Three of these carry the phases of a 200 V motor through the floor of its plastic power socket, which is moulded round them. Heights are from the motor's top face.

The floor lies between 4.0 and 5.6. Below it, a spring contact grips the part at 3.1 and needs a flat 0.6 mm thick; nothing may reach below 0.5. Above it, the cable's plug takes a blade 2.2 mm wide and 0.6 mm thick. The earth blade beside it ends at 12.0 and must meet the plug at least 1 mm before the phases do. The neighbours stand 6 mm away along the blade's width and 5 mm across it.

The current is 2.7 A steadily and 8.7 A at peak. Plugging pushes and pulls the blade, which must not shift. 60,000 are needed a year.

Both ends want the same 0.6 mm thickness, so the contact is one flat blank stamped from brass strip and tinned. At 2.2 by 0.6 mm, the 8.7 A peak is 6.6 A/mm² and the steady current 2 A/mm², which brass takes easily.

To hold it in the moulding, the blade widens to 3.2 mm between 4.4 and 5.2 mm. These shoulders lie in the middle of the floor, with 0.4 mm of plastic above and below, and take the plug's push and pull. They leave 2.8 mm to the next blade's shoulders.

The lower end stops at 1.0 mm, 2.1 mm beyond the spring's grip. The upper end stops at 10.6 mm, 1.4 mm short of the earth blade, so earth connects first and parts last. Both ends narrow to 1.2 mm over their last millimetre, with rounded corners, to find their way in.

The model, in build123d:

```python
"""Phase contact, lying flat: y is the height from the motor's top face, and z the thickness."""

from build123d import *

PLINTH_H = 5.6
HOLLOW_H = 4
BLADE_T = 0.6
BLADE_W = 2.2
BLADE_TIP, BLADE_FOOT, ANCHOR_W, ANCHOR_H = 10.6, 1, 3.2, 0.8


def outline(corners, plane=Plane.XY):
    """A sketch through corners (x, y) or (x, y, radius)."""
    with BuildSketch() as sketch:
        with BuildLine():
            Polyline(*[c[:2] for c in corners], close=True)
        make_face()
        for corner in corners:
            if len(corner) > 2:
                fillet(sketch.vertices().sort_by_distance((*corner[:2], 0))[0], corner[2])
    face = sketch.face()
    return plane * (face if face.normal_at().Z > 0 else -face)


def mirrored(side):
    """Corners right of the y axis, and back through their mirror images."""
    return side + [(-x, *rest) for x, *rest in side[::-1]]


tip = BLADE_TIP

w, a, low = BLADE_W / 2, ANCHOR_W / 2, (PLINTH_H + HOLLOW_H - ANCHOR_H) / 2
side = [(w - 0.5, BLADE_FOOT, 0.3), (w, BLADE_FOOT + 1), (w, low), (a, low, 0.2), (a, low + ANCHOR_H, 0.2), (w, low + ANCHOR_H), (w, tip - 1), (w - 0.5, tip, 0.3)]
with BuildPart() as blade:
    extrude(outline(mirrored(side)), amount=BLADE_T)

result = blade.part
```
